- Floor plate of a low 1,500 kg lifting robot; 200 a year, over dusty concrete.
- Datum: plate centre, x across, y lengthwise. Room: 830 × 1,075.
- Lift feet (flange/spigot, M6 circle): 158/100, 6 on 134, at (0, 0); 88/54, 4 on 75, at (±166.2, ±212.8); 68/36, 6 on 56, at ±(103, 260). Gears link them, so positions and level must be true after webs are welded on top.
- Two 28 mm motor pillars, M8 from below, at (±54, −250).
- Casters swivel through it in 161 mm circles at (±316, −430) and 173 mm at (±185, 408).
- Drive wheels, 180 long, x = ±332 to ±392, y = 0, drop out downward. Their gearboxes, 104 long, reach in to x = ±238.
- M10 taps run out below pivots at (±316, −160), on 67 × 76, and at (0, 408), on 76 × 67.
- Screwed on from above with M6: two batteries, each on 400 × 40, at (0, −432) and (0, −356).
- With M5: the walls' feet at (±75, ±512.1), (±225, −512.1), (±308, 512.1) and (±380.1, ±112); scanner stands at (±48, −519), (±88, 455) and (±88, 485); the gear cover's spacers at (±212, ±105).
- With M4: motor drivers at (±312, 400) and (±374, 400), screws 66 to each end lengthwise; cable ducts at (±377, 202), 50 to each end lengthwise; a brake chopper at (150, −502), 51 to each side; a speaker on 42 × 42 at (−160, −500), which sounds down through the plate.
- Each 88 mm foot carries 5 kN, and 17 if the lift hits a stop.

The plate must be cheap to cut, yet hold gear centres after welding. I laser-cut 7.94 mm S355 to 820 × 1,066 with R85 corners, and leave the accuracy to a later step. Once the webs are welded on, the lift's seats are faced 1.6 deep and their bores cut in the same set-up. That leaves 6.3 mm, enough for M6 threads. Each facing is 2 mm wider all round than its flange. The pillars get 28 mm seats, 2.5 deep.

The caster wells are 174 and 188 across, about 7 mm clear of the swivelling wheels on a flat floor. The wheel bays are 186 long, 3 mm more than the wheel at each end, and open at the plate's edge. Windows of 88 × 96 let the M10 taps run out. Screws from below are countersunk, so nothing hangs under the plate to catch a sill. Four 7 mm drain holes also take the screws that hold the frame on the mill.

The part in CadQuery (millimetres):

```python
"""Base plate."""

import math
import cadquery as cq

WALL = 1.9
MID_PLATE = 7.94
CLEAR = {3: 3.4, 4: 4.5, 5: 5.5, 6: 6.6, 8: 9, 10: 11, 12: 13.5}  # clearance holes
SUNK = 2.24  # a countersunk head's diameter, in thread diameters
BODY_W, BODY_L, BODY_R = 820, 1084, 85
SIDE_X, END_Y = BODY_W / 2, BODY_L / 2
EDGE_BREAK = 0.3  # on the plate's cut edges, and under its bores and tapped holes
INNER_X, INNER_Y = SIDE_X - WALL, END_Y - WALL
END_SCREWS_X = (75, 308)
FOOT_REACH = 28
FOOT_SIDE_Y = 112
FEET_X = {-1: (75, 225), 1: END_SCREWS_X}  # foot lugs along each end, clear of the casters' wells
BASE = (BODY_W, 1066)
BASE_R = BODY_R
FACING = 1.6
FACING_RIM = 2
FACE_MILL = 50
REDUCER_BAY, WHEEL_BAY, BAY_R, BAY_MOUTH_R = 68, 93, 15, 3  # half lengths, and the inner and outer corners' radii; a wheel drops out through its bay
WEB_X = 232
WEB_Y = 310
PAD_WINDOW = (88, 96)
ARM_PAD, BEAM_PAD = (84, 136), (98, 150)  # from the web to the pivot, and length
DUCT_AT = (377, 202)
DUCT_SCREWS = 100
WHEEL_IN = 332
ARM_X = WEB_X + ARM_PAD[0]
PIVOT_Y = -160
BEAM_Y = WEB_Y + BEAM_PAD[0]
ARM_CASTER_WELL = 174
BEAM_CASTER_WELL = 188
CASTER_Y = -430
BEAM_CASTER_X = 185
LIFT_MODULE = 2.5
RING_TEETH = 176
SCREW_TEETH = 40
LIFT_TEETH = 24
STATION_R, STATION_ANGLE = LIFT_MODULE * (RING_TEETH + SCREW_TEETH) / 2, 52
LIFT_PINION_Y = -LIFT_MODULE * (RING_TEETH + LIFT_TEETH) / 2
HOUSING_FLANGE = 88
HOUSING_PCD = 75
HOUSING_SPIGOT = 54
PEDESTAL_D = 158
PEDESTAL_SPIGOT = 100
PEDESTAL_PCD = 134
PILLAR_D = 28
PILLAR_X = 54
PILLAR_SUNK = 2.5
POST_AT = (103, 260)
COLUMN_FLANGE = 68
COLUMN_PCD = 56
COLUMN_SPIGOT = 36
SPACER_PITCH = (424, 210)
BATTERY_Y = (-432, -356)
BATTERY_SCREWS = (400, 40)
DRIVER, DRIVER_X, DRIVER_Y = (58, 120, 36), (312, 374), 400
CHOPPER, CHOPPER_AT = (50, 90, 40), (150, -502)
EAR = 6
SMALL_STAND_Y = -502
SMALL_STAND_FEET = 96
LARGE_STAND_Y = (444, 496)
LARGE_STAND_FEET = 176
SPEAKER_AT, SPEAKER_PITCH = (-160, -500), 42


def polar(radius, angle):
    return radius * math.cos(math.radians(angle)), radius * math.sin(math.radians(angle))


def circle_of(diameter, count, start=0.0, about=(0, 0)):
    """Evenly spaced points on a pitch circle."""
    return [(about[0] + x, about[1] + y) for x, y in (polar(diameter / 2, start + 360 * k / count) for k in range(count))]


def corners_of(along_x, along_y, about=(0, 0)):
    return [(about[0] + i * along_x / 2, about[1] + j * along_y / 2) for j in (-1, 1) for i in (-1, 1)]


def ears_of(size, about=(0, 0)):
    return [(about[0], about[1] + s * (size[1] / 2 + EAR)) for s in SIDES]


SIDES = (1, -1)
STATION_ANGLES = (STATION_ANGLE, 180 - STATION_ANGLE, 180 + STATION_ANGLE, -STATION_ANGLE)
STATIONS = [polar(STATION_R, a) for a in STATION_ANGLES]
POSTS = [(s * POST_AT[0], s * POST_AT[1]) for s in SIDES]
PILLARS = [(s * PILLAR_X, LIFT_PINION_Y) for s in SIDES]
CASTERS = [*((s * ARM_X, CASTER_Y) for s in SIDES), *((s * BEAM_CASTER_X, BEAM_Y) for s in SIDES)]
CASTER_WELLS = 2 * [ARM_CASTER_WELL] + 2 * [BEAM_CASTER_WELL]
BATTERY_FIXINGS = [p for y in BATTERY_Y for p in corners_of(*BATTERY_SCREWS, (0, y))]
DUCTS = [(s * DUCT_AT[0], DUCT_AT[1]) for s in SIDES]
DRIVERS = [(s * x, DRIVER_Y) for s in SIDES for x in DRIVER_X]
FEET = {end: [*((s * x, end * (INNER_Y - FOOT_REACH)) for x in FEET_X[end] for s in SIDES), *((s * (INNER_X - FOOT_REACH), end * FOOT_SIDE_Y) for s in SIDES)] for end in SIDES}
STATION_SCREWS = [p for at in STATIONS for p in circle_of(HOUSING_PCD, 4, 45, at)]
COLUMN_SCREWS = [p for at in POSTS for p in circle_of(COLUMN_PCD, 6, 0, at)]
STAND_SCREWS = [*((s * SMALL_STAND_FEET / 2, SMALL_STAND_Y - 17) for s in SIDES), *corners_of(LARGE_STAND_FEET, 30, (0, sum(LARGE_STAND_Y) / 2))]
DRIVER_SCREWS = [p for at in DRIVERS for p in ears_of(DRIVER, at)]
DUCT_FIXINGS, CHOPPER_SCREWS = [p for at in DUCTS for p in circle_of(DUCT_SCREWS, 2, 90, at)], circle_of(CHOPPER[1] + 2 * EAR, 2, 0, CHOPPER_AT)
SPACERS = corners_of(*SPACER_PITCH)

BASE_TAPPED = {6: [*circle_of(PEDESTAL_PCD, 6), *COLUMN_SCREWS, *BATTERY_FIXINGS], 5: [*FEET[1], *FEET[-1], *STAND_SCREWS, *SPACERS],
               4: [*DRIVER_SCREWS, *DUCT_FIXINGS, *CHOPPER_SCREWS, *corners_of(SPEAKER_PITCH, SPEAKER_PITCH, SPEAKER_AT)]}
BASE_SUNK = {6: STATION_SCREWS, 8: PILLARS}
BASE_SEATS = [(PEDESTAL_D, PEDESTAL_SPIGOT, [(0, 0)]), (HOUSING_FLANGE, HOUSING_SPIGOT, STATIONS), (COLUMN_FLANGE, COLUMN_SPIGOT, POSTS)]  # flange, bore, places
SEAT_LINKS = list(zip(STATIONS[::2], POSTS))  # the face mill comes to a column's seat from the next screw's
DRAINS, DRAIN_D = corners_of(360, 160), 7  # they also take the screws that hold the chassis on the mill


def base_blank():
    """What the laser cuts, but for the lift's bores."""
    blank = cq.Workplane("XY").rect(*BASE).extrude(MID_PLATE).edges("|Z").fillet(BASE_R)
    # bays for reducer and wheel
    half = [(WEB_X + 4, REDUCER_BAY), (WHEEL_IN - 2, REDUCER_BAY), (WHEEL_IN - 2, WHEEL_BAY), (SIDE_X + 10, WHEEL_BAY)]
    for side in SIDES:
        points = [(side * x, y) for x, y in half] + [(side * x, -y) for x, y in half[::-1]]
        blank = blank.cut(cq.Workplane("XY").polyline(points).close().extrude(MID_PLATE))
    for x, y, r in [(WEB_X + 4, REDUCER_BAY, BAY_R), (WHEEL_IN - 2, REDUCER_BAY, 5), (WHEEL_IN - 2, WHEEL_BAY, 2), (SIDE_X, WHEEL_BAY, BAY_MOUTH_R)]:
        blank = (
            blank.edges("|Z")
            .filter(lambda e: abs(abs(e.Center().x) - x) < 0.1 and abs(abs(e.Center().y) - y) < 0.1)
            .fillet(r)
        )
    windows = (
        cq.Workplane("XY")
        .pushPoints([(s * ARM_X, PIVOT_Y) for s in SIDES])
        .rect(*PAD_WINDOW)
        .moveTo(0, BEAM_Y)
        .rect(*PAD_WINDOW[::-1])
        .extrude(MID_PLATE)
        .edges("|Z")
        .fillet(10)
    )
    blank = blank.cut(windows)
    for spot, well in zip(CASTERS, CASTER_WELLS):
        blank = blank.cut(cq.Workplane("XY").pushPoints([spot]).circle(well / 2).extrude(MID_PLATE))
    holes = (
        cq.Workplane("XY")
        .pushPoints([SPEAKER_AT, *circle_of(30, 6, 0, SPEAKER_AT)])
        .circle(3.5)
        .pushPoints(DRAINS)
        .circle(DRAIN_D / 2)
        .extrude(MID_PLATE)
    )
    return blank.cut(holes)


def sink_from_below(body, spots, diameter, sunk_diameter):
    """Through holes, countersunk in the underside, whose workplane has its y axis reversed."""
    return (
        body.faces("<Z")
        .workplane(origin=(0, 0, 0))
        .pushPoints([(x, -y) for x, y in spots])
        .cskHole(diameter, sunk_diameter, 90)
    )


plate = base_blank().faces("|Z").edges().chamfer(EDGE_BREAK)

facing = cq.Workplane("XY", origin=(0, 0, MID_PLATE))
for flange_d, _, spots in BASE_SEATS:
    facing = facing.pushPoints(spots).circle(flange_d / 2 + FACING_RIM).extrude(-FACING)
for station, post in SEAT_LINKS:
    middle = ((station[0] + post[0]) / 2, (station[1] + post[1]) / 2)
    angle = math.degrees(math.atan2(post[1] - station[1], post[0] - station[0]))
    facing = facing.pushPoints([middle]).slot2D(math.dist(station, post) + FACE_MILL, FACE_MILL, angle).extrude(-FACING)
plate = plate.cut(facing)

for d, spots in [*((bore, spots) for _, bore, spots in BASE_SEATS), *BASE_TAPPED.items()]:
    plate = sink_from_below(plate, spots, d, d + 2 * EDGE_BREAK)

plate = plate.cut(
    cq.Workplane("XY", origin=(0, 0, MID_PLATE)).pushPoints(PILLARS).circle(PILLAR_D / 2).extrude(-PILLAR_SUNK)
)
for d, spots in BASE_SUNK.items():
    plate = sink_from_below(plate, spots, CLEAR[d], SUNK * d)

result = plate
```
